The rudder servo of a small drone sits in a well in the left side of the fin and needs a cover that also keeps it there.

Coordinates: x forward from the rudder hinge, z up from the boom's axis. The fin offers a flat face 8.1 mm left of its middle plane. The openings to be covered lie within x = 26 to 74 and z = 17 to 51. Screw bosses for 2.2 mm tapping screws stand at (25, 25) and (68, 48). Free area: x = 5 to 76, z = 14 to 66.

The servo's arm comes out through the cover. Its axis is upright at x = 48, 2 mm left of the middle plane. The arm is 1.5 mm thick, centred at z = 47.75, about 5 mm wide there, and swings 35 degrees each way. Outside the cover the pushrod's clevis, 4.8 mm high, is held to the arm's end by a pressed-in pin.

A foam pad behind the 11 g servo pushes it lightly outward. It must come off for service. 400 a year, outdoors.

A flat plate does this. I cut it by laser from 0.8 mm phenolic laminate, which needs no tool and is stiff enough for a foam pad's push.

It measures 55 × 38 mm with 3 mm corners, from x = 20 to 75 and z = 16 to 54. So it laps the openings by at least 1 mm all round and stays inside the free area. Two 2.5 mm holes on a diagonal take the screws.

The arm decides the slot. The plate's outer face is 8.9 - 2 = 6.9 mm from the servo's axis. At 35° the arm's middle has moved 6.9 × tan 35° = 4.8 mm, and half its width adds 3 mm, so it reaches 7.8 mm each way. A slot 20 mm long leaves about 2 mm at each end. At 3.5 mm high it clears the arm by 1 mm above and below, and lets in little rain. The clevis doesn't pass it: for service, drive out the clevis pin at the arm first, then take out the two screws and draw the hatch off over the bare arm.

The model, in CadQuery:

```python
"""Servo hatch, drawn flat: x forward from the rudder hinge, y up from the boom's axis, z inward from the hatch's outer face."""

import cadquery as cq

SMALL_TAP = (2.2, 1.7, 2.5)  # tapping screw, its pilot hole, its clearance hole
ARM_PLANE = 14.25
RUDDER_SERVO = (48, 2, 33.5)
HATCH, HATCH_AT, HATCH_SCREWS = (55, 38, 0.8), (47.5, 35), [(25, 25), (68, 48)]
RUDDER_LINK_Z = RUDDER_SERVO[2] + ARM_PLANE

hatch = (
    cq.Workplane("XY")
    .center(*HATCH_AT)
    .rect(*HATCH[:2])
    .extrude(HATCH[2])
    .edges("|Z")
    .fillet(3)
)
slot = (
    cq.Workplane("XY")
    .center(RUDDER_SERVO[0], RUDDER_LINK_Z)
    .slot2D(20, 3.5)
    .extrude(HATCH[2])
)
screws = (
    cq.Workplane("XY")
    .pushPoints(HATCH_SCREWS)
    .circle(SMALL_TAP[2] / 2)
    .extrude(HATCH[2])
)

result = hatch.cut(slot).cut(screws)
```
